Please draw the single nose wheel of a light toy car. It runs free on a fixed steel pin, 2 mm in diameter, between two cheeks that stand 9.2 apart. Take the pin's axis and the middle between the cheeks as datum.

The axis is 19.5 above the floor. The wheel drops through an opening 9.2 wide and 41 long, centred on the datum, so it has to clear that all round. It carries about 1 N and has only a weak push from a propeller to turn it, so drag matters more than strength. It should roll smoothly and quietly on hard floors, with nothing on the running line to make it tick. Yearly need: 50,000.

The floor fixes the diameter at 39, which leaves 1 mm at each end of the opening. At 7 wide, the tread has 1.1 a side.

Polypropylene slides well on a steel pin, so the bore runs directly on it at 2.2, with no bush. The load is tiny: 1 N over 2 x 8.8 is under 0.06 MPa. The hub is 8.8 long, which gives 0.4 of side play and keeps the wheel from leaning into the cheeks.

A gate on the tread would leave a scar that ticks. The wheel is therefore moulded from the axis, through a thin diaphragm in the bore that is drilled out afterwards. The mould parts at the tread's shoulder, so no flash lies on the running line either. The tread is highest in the middle and rounded 0.6 at its edges. Its middle stands up to 0.06 proud of the shoulder, so it is a slight undercut in the mould half that forms the tread. That is 0.06 / 19.5 = 0.3% of the radius, which polypropylene gives elastically as the wheel is pushed out.

A plain web 1.8 thick joins the hub to a 2.3 rim and fills evenly all round.

The part in FreeCAD (millimetres):

```python
"""Front wheel."""

import FreeCAD as App
import Part
from FreeCAD import Vector

WHEEL_D = 39
HUB_D = 5
FRONT_W, FRONT_RIM, FRONT_HUB_L, FRONT_BORE = 7, 2.3, 8.8, 2.2

rim, half, hub, bore = WHEEL_D / 2, FRONT_W / 2, HUB_D / 2, FRONT_BORE / 2
points = [(bore, 0), (rim, 0), (rim - 0.06, half), (rim - FRONT_RIM + 0.1, half), (rim - FRONT_RIM, 0.9), (hub + 0.1, 0.9),
          (hub, FRONT_HUB_L / 2), (bore + 0.3, FRONT_HUB_L / 2), (bore, FRONT_HUB_L / 2 - 0.3)]
section = Part.Face(Part.makePolygon([Vector(x, 0, z) for x, z in points + points[:1]]))
wheel = section.revolve(Vector(0, 0, 0), Vector(0, 0, 1), 360)
tread_edges = [e for e in wheel.Edges
               if isinstance(e.Curve, Part.Circle) and e.Curve.Radius > rim - 0.5 and e.CenterOfMass.z > 1]
wheel = wheel.makeFillet(0.6, tread_edges)
wheel = wheel.fuse(wheel.mirror(Vector(0, 0, 0), Vector(0, 0, 1)))

result = wheel
Part.show(result)
```
